The flight controller of a crop-spraying drone needs a raised seat over the opening in the body's top plate, where the arm plugs are reached.

From the middle of the opening, x fore and aft:
- Four M3 threaded posts stand at x ±68, y ±22 mm.
- The controller is 72 x 48 mm, weighs 90 g and is held by foam tape at the centre.
- Two signal leads come up from below at each end, at x ±52 and y ±3 mm. Their plugs, 7 x 5.4 mm, must pass.
- A hard landing doubles the weight.
- The seat must come off to reach the plugs beneath.
- It lies under a canopy, at 0 to 40 °C, among live leads.
- One per aircraft, 300 a year.

The load is tiny: 0.09 kg x 2 x 9.81 = 1.8 N. In the middle of a 136 mm span that bends a 60 x 2 mm plate with about 1.5 MPa. Strength therefore doesn't choose the material; insulation and weight do. Phenolic laminate won't short a chafed lead, and the plate weighs about 23 g.

It is a flat blank of 150 x 60 mm, routed in one setting, with 6 mm corners. Four 3.4 mm holes take the M3 screws at the posts.

Two slots, 30 mm across the plate and 12 mm wide, lie at x ±52. They pass the plugs ready fitted, and their round ends suit the router. They start 10 mm beyond the controller's ends, so its taped face stays fully supported.

CAD program (OpenSCAD, mm):

```openscad
// Deck.

$fn = 96;

CLEAR_3 = 3.4;
THIN_T = 2;  // the deck's thickness
DECK = [150, 60];
DECK_R = 6;
DECK_POSTS = [for (x = [-68, 68], y = [-22, 22]) [x, y]];
SLOT = [12, 30];
SLOT_PITCH = 104;

module rounded_rectangle(size, r) {
    offset(r = r)
        square([size.x - 2 * r, size.y - 2 * r], center = true);
}

// A slot along y, with its overall size.
module slot(size) {
    hull()
        for (y = [-1, 1] * (size.y - size.x) / 2)
            translate([0, y]) circle(d = size.x);
}

// Circles of one diameter at the given places.
module pierce(d, places) {
    for (p = places)
        translate(p) circle(d = d);
}

linear_extrude(height = THIN_T)
    difference() {
        rounded_rectangle(DECK, DECK_R);
        for (x = [-1, 1] * SLOT_PITCH / 2)
            translate([x, 0]) slot(SLOT);  // signal leads come up here
        pierce(CLEAR_3, DECK_POSTS);
    }
```
